This piece closes the front of a small indoor quadcopter and gives it its face. Measure x from the centre plane, y aft from the craft's middle and z up from the floor, in mm.

- Camera, fixed to the frame: barrel 6.6 in diameter on x = 0, z = 26.3, from y = −45.6 to −49.6. Behind the barrel lies the camera's head, 8 square. The nose slides on over the barrel from the front.
- Body shell: front edges at y = −46.3, about 13 each side at z = 26.5 and 11 at z = 41. Above that, its back begins at y = −25.5 in the middle, with its underside near z = 46.
- Frame: its belly begins at y = −37, below z = 22; from there up to the shell at z = 26.5, its side walls reach forward to y = −46.3; two lugs with undersides at z = 22 take 1.4 mm tapping screws from below at (±9.6, −42).
- Three glued dummy lenses: two of 5.5 at (±5, z 40.6), one of 4.9 at (0, z 34.7).
- A 20 N knock, straight aft at the camera.
- 200,000 a year, in a mould with two slides at most.

The face carries the detail, so the mould opens forward: the cavity forms the face and the core fills the hollow from behind. Only the two screw holes lie across that direction, and one slide from below makes them. I use ABS with a 1.0 mm wall, since it is stiff and takes glue.

The camera passes through a rim 8.9 mm across with a 6.9 mm bore, which leaves 0.15 mm all round the barrel. A lead-in at the rear guides it on. The lens seats are 0.2 mm wider than their lenses and have their own floors, and the face plate around them is sunk 0.8 mm.

At the top, two tongues reach about 2 mm under the shell's back, so the brow needs no screws. The screws below stop the nose from sliding off again. Play to the front edges of shell and frame and to the belly is 0.1 mm; a knock closes it, and they then take the load.

CAD program (build123d, mm):

```python
"""Nose."""

from functools import cache
from math import hypot, radians, tan
from build123d import *

UP = (Align.CENTER, Align.CENTER, Align.MIN)
DOWN = (Align.CENTER, Align.CENTER, Align.MAX)
SIDES = (1, -1)
ROTOR_Y = 27.5
WALL = 0.9
RIB_DRAFT = 0.7
RING_BOTTOM, SPLIT, RING_TOP = 22.0, 26.5, 30.0
SPINE = [
    (-54, 46.4, 9.8, 45.3, 17.8, 0),
    (-45, 46.8, 10.0, 45.6, 17.5, 0),
    (-36, 47.2, 10.1, 45.9, 17.0, 0),
    (-27, 47.5, 10.2, 45.9, 14.8, 0),
    (-18, 47.0, 10.2, 44.7, 13.3, 1),
    (-9, 45.9, 10.1, 43.1, 13.3, 8),
    (0, 44.7, 10.1, 42.0, 13.2, 13),
    (9, 43.3, 9.9, 40.7, 13.0, 7.5),
    (18, 41.7, 9.6, 39.2, 12.7, 1),
    (27, 39.8, 9.2, 37.3, 12.3, 0),
    (36, 37.7, 8.7, 35.3, 11.7, 0),
    (45, 35.4, 8.2, 33.3, 10.8, 0),
    (54, 32.9, 7.7, 31.2, 9.2, 0),
]
CHEEK_X, CHEEK_YAW, CHEEK_LEAN, CHEEK_END = 13.8, 0.03, 0.13, -24.5
BELLY = [
    (-54, 13.0, 22.6, 7.5, 2.4, 0.55),
    (-48.5, 13.15, 20.7, 8.4, 4.9, 0.55),
    (-37, 13.5, 17.6, 9.6, 7.0, 0.3),
    (-30.5, 13.7, 12.3, 10.0, 7.0, 0.3),
    (-19.5, 13.6, 3.4, 9.8, 6.0, 0.5),
    (-13, 13.5, 2.6, 9.4, 3.7, 1),
    (27.5, 12.8, 2.6, 8.7, 3.7, 1),
    (54, 11.7, 2.6, 7.6, 3.7, 1),
]
BELLY_LEAN = 0.02
FRONT = [(14, -42.6, 8.2, 1.0), (21, -47.6, 8.8, 1.0), (28, -50.6, 9.5, 1.0), (35, -51.7, 9.9, 1.4), (42, -51.5, 9.9, 2.0), (49, -50.4, 9.7, 2.5)]
FRONT_BULGE = 0.7
TAIL_TOP = [(24, 50.0), (31, 49.5), (38, 47.9), (45, 45.0)]
TAIL_BOTTOM = [(0, 42.5), (7, 46.6), (14, 48.4), (21, 49.4), (28, 50.0)]
TAIL_HALF, TAIL_ROUND = 14.5, 4.0
SCOOP_Y, SCOOP_R, SCOOP_Z, SCOOP_LEAN = -36.0, 13.4, 12.2, 12
NOSE_WALL, NOSE_EDGE, SEAM_GAP, FIT = 1.0, 0.9, 0.3, 0.1  # FIT: play a side between moulded faces
CHEEK_FRONT, CHEEK_TOP, CHIN_BACK = -46.3, 41.0, -37.0
SEAM_MIDDLE, SEAM_SIDE, SEAM_HALF = -25.6, -29.6, 12.0
FACE_DEPTH, FACE_TOP, FACE_BOTTOM, FACE_HALF, FACE_CHIN_HALF = 0.8, 44.6, 21.4, 8.6, 6.8
PANEL_HALF, PANEL_BACK, PANEL_DEPTH = 8.4, -35.3, 0.4
LENS_LARGE_D = 5.5
LENS_SMALL_D = 4.9
LENSES = [(5.0, -49.4, 40.6, LENS_LARGE_D), (-5.0, -49.4, 40.6, LENS_LARGE_D), (0, -49.7, 34.7, LENS_SMALL_D)]  # x, seat, z, size
CAMERA_Z, CAMERA_RIM_D, CAMERA_RIM_Y, CAMERA_SEAT_Y = 26.3, 8.9, -50.5, -45.6
TONGUE_X, TONGUE_W, TONGUE_END, TONGUE_TOP = 4.0, 2.0, -24.0, 46.0
BROW_ROOM = [(-53, 44.9, 8.5, 43.9, 9.8), (-22, 46.3, 9.1, 45.0, 10.5)]  # y, crown, crease half width and height, half width at the cheeks
BARREL_D = 6.6
CAMERA_PLAY = 0.15
CLEAR_D = 1.6
SINK_D = 3.0
LEAD_IN = 0.3
NOSE_SCREWS = [(s * 9.6, -42.0) for s in SIDES]
NOSE_SEAT_Z = RING_BOTTOM - WALL


def across(y):
    """Sketch plane across the craft at y, with x to the side and z up."""
    return Plane.XZ.offset(-y)


def level(z):
    return Plane.XY.offset(z)


@cache
def front_limit(inset=0.0, face=0.0):
    """All that lies behind the nose's bowed face and its corner facets."""
    with BuildPart() as body:
        for z, y, half, facet in FRONT:
            y += inset * (1.15 if z < SPLIT else 1) + face
            side, corner = 20, y + FRONT_BULGE
            half += face / facet - inset * (hypot(1, facet) - 1) / facet
            with BuildSketch(level(z)):
                with BuildLine():
                    ThreePointArc((-half, corner), (0, y), (half, corner))
                    back = corner + (side - half) * facet
                    Polyline((half, corner), (side, back), (side, 0), (-side, 0), (-side, back), (-half, corner))
                make_face()
        loft()
    return body.part


@cache
def tail_end(way, inset=0.0):
    """All that lies behind the rounded tail, above (way 1) or below (way -1) the split."""
    with BuildPart() as body:
        for z, y in TAIL_TOP if way > 0 else TAIL_BOTTOM:
            y -= inset * 1.1
            with BuildSketch(level(z)):
                with BuildLine():
                    Bezier((-TAIL_HALF, y - TAIL_ROUND), (-0.7 * TAIL_HALF, y + TAIL_ROUND / 3), (0.7 * TAIL_HALF, y + TAIL_ROUND / 3), (TAIL_HALF, y - TAIL_ROUND))
                    Polyline((TAIL_HALF, y - TAIL_ROUND), (TAIL_HALF, 60), (-TAIL_HALF, 60), (-TAIL_HALF, y - TAIL_ROUND))
                make_face()
        loft()
    return body.part


@cache
def spine(inset=0.0):
    """The body above the split: crowned back, flanks that flare into the webs, flat cheeks and rounded tail."""
    with BuildPart() as body:
        for y, crown, half, high, waist, flare in SPINE:
            lean = (waist - half) / (high - RING_TOP)
            drop = 0.9 * inset
            crease = (half + lean * drop - inset * hypot(1, lean), high - drop)
            flank = lambda z: crease[0] + lean * (crease[1] - z)
            foot_z = RING_TOP - 0.4 - inset
            foot = (flank(foot_z) + flare, foot_z)
            base = foot[0] + 0.3 * lean * (foot_z - SPLIT)
            upper, lower = (foot_z + share * (crease[1] - foot_z) for share in (0.33, 0.11))
            with BuildSketch(across(y)):
                with BuildLine():
                    ThreePointArc((-crease[0], crease[1]), (0, crown - inset), crease)
                    for s in SIDES:
                        knees = [crease, (flank(upper), upper), (flank(lower) + 0.1 * flare, lower), foot]
                        Bezier(*[(s * x, z) for x, z in knees])
                        Line((s * foot[0], foot_z), (s * base, SPLIT))
                    Line((-base, SPLIT), (base, SPLIT))
                make_face()
        loft()
        for s in SIDES:
            cheek = Plane((s * (CHEEK_X - inset), -ROTOR_Y, SPLIT), z_dir=(s, -CHEEK_YAW, CHEEK_LEAN), x_dir=(s * CHEEK_YAW, 1, 0))
            with BuildSketch(cheek):
                with Locations((CHEEK_END + ROTOR_Y, 0)):
                    Rectangle(40, 60, align=(Align.MAX, Align.CENTER))
            extrude(amount=6.2, taper=-65, mode=Mode.SUBTRACT)
        add(tail_end(1, inset), mode=Mode.SUBTRACT)
    return body.part


@cache
def belly(inset=0.0):
    """The body below the split: chin, ramp with a scoop for a second camera that looks down, and the battery's trough."""
    with BuildPart() as body:
        for k, (y, half, keel, flat, corner, full) in enumerate(BELLY):
            near = BELLY[max(k - 1, 0):k + 2]
            steep = max(hypot(1, (b[2] - a[2]) / (b[0] - a[0])) for a, b in zip(near, near[1:]))
            low = (flat - 0.3 * inset * (1 - full), keel + inset * steep)
            shoulder_z = keel + corner + inset * (steep - full)
            shoulder = (half - inset - BELLY_LEAN * (SPLIT - shoulder_z), shoulder_z)
            pull = 0.5 + full / 2
            knee = (low[0] + pull * (shoulder[0] - low[0]), shoulder_z + pull * (low[1] - shoulder_z))
            with BuildSketch(across(y)):
                with BuildLine():
                    for s in SIDES:
                        Line((s * (half - inset), SPLIT), (s * shoulder[0], shoulder_z))
                        Bezier(*[(s * x, z) for x, z in (shoulder, knee, low)])
                    Line((-low[0], low[1]), low)
                    Line((inset - half, SPLIT), (half - inset, SPLIT))
                make_face()
        loft(ruled=True)
        add(tail_end(-1, inset), mode=Mode.SUBTRACT)
        with Locations((0, SCOOP_Y, 0)):
            Cone(SCOOP_R + inset + SCOOP_Z * tan(radians(SCOOP_LEAN)), SCOOP_R + inset * (1 - tan(radians(SCOOP_LEAN))), SCOOP_Z + inset, align=UP, mode=Mode.SUBTRACT)
    return body.part


@cache
def nose_zone(gap=0.0, seam=0.0):
    """The part of the body that belongs to the nose: face, corners, brow and chin."""
    with BuildPart() as body:
        with BuildSketch(Plane.YZ):
            front = CHEEK_FRONT + gap
            Polygon((-60, 10), (CHIN_BACK + gap, 10), (CHIN_BACK + gap, RING_BOTTOM + 0.7 * gap), (front, RING_BOTTOM - 0.4 * gap), (front, CHEEK_TOP - gap), (-20, CHEEK_TOP - gap + 0.3), (-20, 55), (-60, 55), align=None)
        extrude(amount=14, both=True)
        with BuildSketch(level(RING_TOP)):
            with BuildLine():
                arc = ThreePointArc((-SEAM_HALF, SEAM_SIDE + seam), (0, SEAM_MIDDLE + seam), (SEAM_HALF, SEAM_SIDE + seam))
                Polyline(arc @ 1, (15, SEAM_SIDE + seam), (15, -15), (-15, -15), (-15, SEAM_SIDE + seam), arc @ 0)
            make_face()
        extrude(amount=30, dir=(0, 0, 1), mode=Mode.SUBTRACT)
    return body.part


def face_outline(grow=0.0):
    """The sunk plate in the nose's face."""
    with BuildSketch(across(-55)) as outline:
        half, chin = FACE_HALF + grow, FACE_CHIN_HALF + grow
        with BuildLine():
            for s in SIDES:
                ThreePointArc((s * half, FACE_TOP + grow), (s * (half - 0.1), 33), (s * chin, FACE_BOTTOM - grow))
            Line((-half, FACE_TOP + grow), (half, FACE_TOP + grow))
            Line((-chin, FACE_BOTTOM - grow), (chin, FACE_BOTTOM - grow))
        make_face()
        fillet(outline.vertices(), 1.2)
    return outline.sketch


@cache
def nose_body(inset=0.0, face=0.0):
    with BuildPart() as body:
        add(spine(inset))
        add(belly(inset))
        with Locations((0, SEAM_MIDDLE + 3, 0)):
            Box(60, 100, 60, align=(Align.CENTER, Align.MIN, Align.MIN), mode=Mode.SUBTRACT)
        with BuildSketch(Plane.YZ):
            Polygon((-60, 0), (0, 0), (0, 16), (-60, 16), align=None)
        extrude(amount=20, both=True, mode=Mode.SUBTRACT)
        add(front_limit(inset, face), mode=Mode.INTERSECT)
        if not inset:
            for low, high in ((43, 50), (15, 24), (25, 40)):  # brow, chin, and the two upright corners
                front = body.edges().filter_by_position(Axis.Y, -60, CHEEK_FRONT).filter_by_position(Axis.Z, low, high)
                fillet(front.filter_by(lambda edge: edge.length > 15 and abs(edge.center().X) < FRONT[3][2] + 0.2), NOSE_EDGE)
    return body.part


@cache
def nose_room(wall=NOSE_WALL):
    """The hollow of the nose, which widens toward the rear."""
    thinner = NOSE_WALL - wall
    with BuildPart() as body:
        for y, crown, half, high, cheek in BROW_ROOM:
            with BuildSketch(across(y)):
                with BuildLine():
                    half, high, cheek = half + thinner, high + thinner, cheek + thinner
                    ThreePointArc((-half, high), (0, crown + thinner), (half, high))
                    Polyline((half, high), (cheek, CHEEK_TOP), (cheek + 6, RING_TOP), (cheek + 6, 0), (-cheek - 6, 0), (-cheek - 6, RING_TOP), (-cheek, CHEEK_TOP), (-half, high))
                make_face()
        loft()
        add(nose_body(wall, FACE_DEPTH), mode=Mode.INTERSECT)
    return body.part


@cache
def make_nose():
    with BuildPart() as plate:
        extrude(face_outline(), amount=10, dir=(0, 1, 0))
        add(front_limit(0, FACE_DEPTH), mode=Mode.SUBTRACT)
    with BuildPart() as panel:
        with BuildSketch(level(FACE_TOP)):
            with Locations((0, PANEL_BACK)):
                Trapezoid(2 * PANEL_HALF + 0.5, 20, 90 - RIB_DRAFT, align=(Align.CENTER, Align.MAX))
            fillet(vertices(), 1.6)
        extrude(amount=4)
        add(spine(PANEL_DEPTH), mode=Mode.SUBTRACT)
    with BuildPart() as fittings:
        with BuildSketch(across(NOSE_SCREWS[0][1] + SINK_D / 2 + NOSE_WALL)):  # ledges for the screws
            with Locations(*[(x * 1.1, RING_BOTTOM) for x, _ in NOSE_SCREWS]):
                Rectangle(SINK_D + 4, 6, align=(Align.CENTER, Align.MAX))
        extrude(amount=11, taper=-RIB_DRAFT)
        for x, seat, z, d in LENSES:  # floors of the lens seats
            with BuildSketch(across(seat + NOSE_WALL)):
                with Locations((x, z)):
                    Circle(d / 2 + NOSE_WALL)
            extrude(amount=2, taper=-2)
        add(nose_body(NOSE_WALL / 2, FACE_DEPTH), mode=Mode.INTERSECT)
    with BuildPart() as nose:
        add(nose_body())
        add(nose_room(), mode=Mode.SUBTRACT)
        add(plate.part, mode=Mode.SUBTRACT)
        add(panel.part, mode=Mode.SUBTRACT)
        add(fittings.part)
        add(nose_zone(-FIT, -SEAM_GAP / 2), mode=Mode.INTERSECT)
        # Two tongues reach under the shell's back
        for s in SIDES:
            for y, low, high, wider in ((-50.2, 1.5, 0.6, 0.8), (SEAM_MIDDLE - 1.5, 1.05, -0.15, 0.1), (TONGUE_END, 1.0, 0.1, 0)):
                with BuildSketch(across(y)):
                    with Locations((s * TONGUE_X, TONGUE_TOP - low)):
                        Rectangle(TONGUE_W + wider, low - high, align=(Align.CENTER, Align.MIN))
            loft(ruled=True)
        # Camera's rim and bore, lens seats, screw holes
        with BuildSketch(level(CAMERA_Z)):
            r, back = CAMERA_RIM_D / 2, CAMERA_SEAT_Y - CAMERA_PLAY
            Polygon((0, CAMERA_RIM_Y), (r - 0.03, CAMERA_RIM_Y), (r, CAMERA_RIM_Y + 1), (r, back - 1.5), (r - 0.05, back), (0, back), align=None)
        revolve(axis=Axis((0, 0, CAMERA_Z), (0, 1, 0)))
        with Locations(across(back).location * Pos(0, CAMERA_Z)):
            bore = BARREL_D / 2 + CAMERA_PLAY
            Cone(bore, bore + 0.06, 6, align=UP, mode=Mode.SUBTRACT)
            Cone(bore + LEAD_IN, bore, LEAD_IN, align=UP, mode=Mode.SUBTRACT)
        for x, seat, z, d in LENSES:
            with Locations(across(seat).location * Pos(x, z)):
                Cylinder(d / 2 + FIT, 3, align=UP, mode=Mode.SUBTRACT)
        with Locations(*[(x, y, NOSE_SEAT_Z) for x, y in NOSE_SCREWS]):
            Cylinder(SINK_D / 2, 5, align=DOWN, mode=Mode.SUBTRACT)
            Cylinder(CLEAR_D / 2, WALL, align=UP, mode=Mode.SUBTRACT)
    return nose.part


result = make_nose()
```
